The neutral terminal of a transformer leaves its oil tank through a porcelain insulator, and a flat seal is needed where this stands on the steel cover.

The cover has a 28 mm hole. Through it passes the insulator's spigot, 26 mm across. Above the cover the insulator widens to a flat foot of 50 mm, whose lower outer edge is rounded by 1.5 mm. When the terminal's nuts are tight, the foot is to stand 2.5 mm above the cover. Fired porcelain is never quite flat, and the seal has to make up for that without letting the foot touch steel.

Inside is mineral oil at up to 100 °C and 0.35 bar. Outside there is rain, sun and frost down to -25 °C. Order quantity: 600 a year, one for each transformer.

A flat ring does this, punched with a die from 3 mm nitrile sheet. Nitrile withstands the hot oil, and sheet of even thickness needs no mould.

From 3 mm down to 2.5 mm the rubber is squeezed by 17%. That half millimetre takes up the unevenness of the fired foot, and the 2.5 mm of rubber that remain keep porcelain and steel apart.

The bore is 26 mm, the same as the spigot, which therefore centres the ring. It bridges the edge of the 28 mm hole and still bears on a band of cover (46 - 28) / 2 = 9 mm wide.

The outside is 46 mm, 2 mm inside the foot's edge all round. The ring then lies wholly on the flat, since the rounded edge begins at 47 mm. Even if all the squeezed rubber moved outward, it would reach only 49 mm, so the porcelain still shades it from sun and rain.

CAD program (OpenSCAD, mm):

```openscad
// Neutral gasket.

$fn = 96;

sheet_gasket = 3;
gasket_inset = 2;  // the porcelain shades its gasket
foot_d = 50;       // bushing 1/250
spigot = 26;

outer = foot_d - 2 * gasket_inset;
bore = spigot;
height = sheet_gasket;
eps = 0.01;

difference() {
    cylinder(d = outer, h = height);
    translate([0, 0, -eps])
        cylinder(d = bore, h = height + 2 * eps);
}
```
